A cook pinches this spring catch with a gloved hand to free the lid of a grill basket, using no more than 20 N, and on release it must spring back through a 5.5 mm gap in the basket's wall. From the centre of the lid's frame, two 2 mm stainless bars lie at y = 32 and 44.5 mm, centred at z = -1.95 mm, with upward-facing seats 1.75 mm wide and 0.8 mm deep at x = ±86.5 mm; a plain 2 mm grid wire lies level with them at y = 13.8 mm; the frame's 2.5 mm side is at y = 64.2 mm and z = 0, the wall's rail is centred at y = 67 mm, and a fixed grip 17 mm high stands at y = -24 mm. The lid can slide back 2.4 mm and must stay caught, in fat and 230 °C air, and 50,000 are made a year.

One wire can be spring, catch and handle, with no housing to hold fat. I use hard 301 spring wire, 1.6 mm, formed on a 3D bender.

Two tails lie in the seats. From them, arms at y = 17.5 mm run inward to two loops and a grip 68 mm long and 19 mm high. At an estimated 15 N each arm carries 7.5 N, up to 52.5 mm from its tail: at most 394 N·mm, about 980 MPa. Welding would soften the wire, so only the tail's tip is welded, on the outer bar, and the bend falls at the inner seat.

The loops reach y = 72.5 mm, which leaves 3.1 mm past the rail's middle with the lid slid back. Their legs dip under both bars and climb over the frame, so they cannot tip up far. The rear cranks rest on the inner bar, and the front cranks, which lie 9.5 mm clear of the outer one, stop against it at the end of the pinch. The arms are bent 3° too far, which keeps the loops pressed out.

CAD program (FreeCAD, mm):

```python
"""Latch, drawn as it sits in the lid; it is formed with each arm bent 3 degrees further."""

import FreeCAD as App
import Part
from FreeCAD import Vector
from math import cos, radians, tan

FRAME_D = 2.5  # rim and lid frame
WIRE_D = 2  # floor, walls and the lid's grid
LATCH_D = 1.6
SETDOWN = 0.3  # resistance welding melts crossed pieces this far into each other; they are drawn overlapping
OVERHANG = 1  # of a wire's end past its last weld
END_CHAMFER = 0.3
GUIDE_YS = [32, 44.5]  # the two wires that carry the latch and stop it at both ends of its stroke
GRIP_H = 19
GRID_Z = -(FRAME_D + WIRE_D) / 2 + SETDOWN
TAIL_X, KINK_X, LEG_X, LOOP_X, LOOP_R = 86.5, 72, 40, 38, 6
PINCH_Y, ARM_Y, RISE_Y, CATCH_Y = 14, 17.5, 56.5, 72.5
ARM_Z, DIP_Z, DIP_LEAN, RISE_LEAN = 1, -6.5, 15, 1
RISE_Z = -4.3  # the legs climb to pass close under the outer guide wire, which keeps the loops from tipping up
LATCH_R, ARM_R = 2 * LATCH_D, 5
LOOP_Z = (FRAME_D + LATCH_D) / 2
SEAT_DEPTH = LATCH_D / 2
TAIL_Z = GRID_Z + WIRE_D / 2 - SEAT_DEPTH + LATCH_D / 2


def crank_y(z):
    """The rear crank of each latch leg, which rests against the inner guide wire."""
    return GUIDE_YS[0] - (WIRE_D + LATCH_D) / 2 / cos(radians(DIP_LEAN)) + (GRID_Z - z) * tan(radians(DIP_LEAN))


def mirrored(half):
    """A whole wire from its +x half."""
    return half + [(-x, y, z, r) for x, y, z, r in reversed(half)]


LATCH_LEG = [(LEG_X, crank_y(ARM_Z), ARM_Z, LATCH_R), (LEG_X, crank_y(DIP_Z), DIP_Z, LATCH_R),
             (LOOP_X, RISE_Y - RISE_LEAN, RISE_Z, LATCH_R), (LOOP_X, RISE_Y, LOOP_Z, LATCH_R), (LOOP_X, CATCH_Y, LOOP_Z, LOOP_R)]
LATCH = mirrored([
    (TAIL_X, GUIDE_YS[1] + OVERHANG, TAIL_Z, 0), (TAIL_X, ARM_Y, TAIL_Z, ARM_R),  # tail
    (KINK_X, ARM_Y, ARM_Z, ARM_R), (LEG_X + LOOP_R, ARM_Y, ARM_Z, LATCH_R),  # spring arm
    *[(x + LOOP_R, y, z, r) for x, y, z, r in LATCH_LEG],  # out under the guide wires and over the frame
    *[(x - LOOP_R, y, z, r) for x, y, z, r in reversed(LATCH_LEG)],  # and back
    (LEG_X - LOOP_R, PINCH_Y, ARM_Z, LATCH_R), (LEG_X - LOOP_R, PINCH_Y, ARM_Z + GRIP_H, LATCH_R)])  # grip


def straights(path):
    """Start, end and heading of each straight of a wire; a bend lies between two of them."""
    corners = [Vector(*corner[:3]) for corner in path]
    headings = [(b - a).normalize() for a, b in zip(corners, corners[1:])]
    setbacks = [0, *[corner[3] * (b - a).Length / (b + a).Length for corner, a, b in zip(path[1:], headings, headings[1:])], 0]
    runs = [(corners[i] + way * setbacks[i], corners[i + 1] - way * setbacks[i + 1], way) for i, way in enumerate(headings)]
    return [run for run in runs if (run[1] - run[0]).Length > 1e-6]


def bend(start, heading, end):
    """The arc that leaves start along heading and reaches end."""
    chord = end - start
    toward_middle = heading + chord / chord.Length
    middle = start + toward_middle * (chord.Length / toward_middle.Length ** 2)
    return Part.Arc(start, middle, end).toShape()


runs = straights(LATCH)
edges = []
for i, (start, end, heading) in enumerate(runs):
    edges.append(Part.LineSegment(start, end).toShape())
    if i + 1 < len(runs):
        edges.append(bend(end, heading, runs[i + 1][0]))

profile = Part.Wire(Part.makeCircle(LATCH_D / 2, runs[0][0], runs[0][2]))
latch = Part.Wire(edges).makePipeShell([profile], True, False, 1)
end_edges = [edge for face in latch.Faces if isinstance(face.Surface, Part.Plane) for edge in face.Edges]
result = latch.makeChamfer(END_CHAMFER, end_edges)
Part.show(result)
```
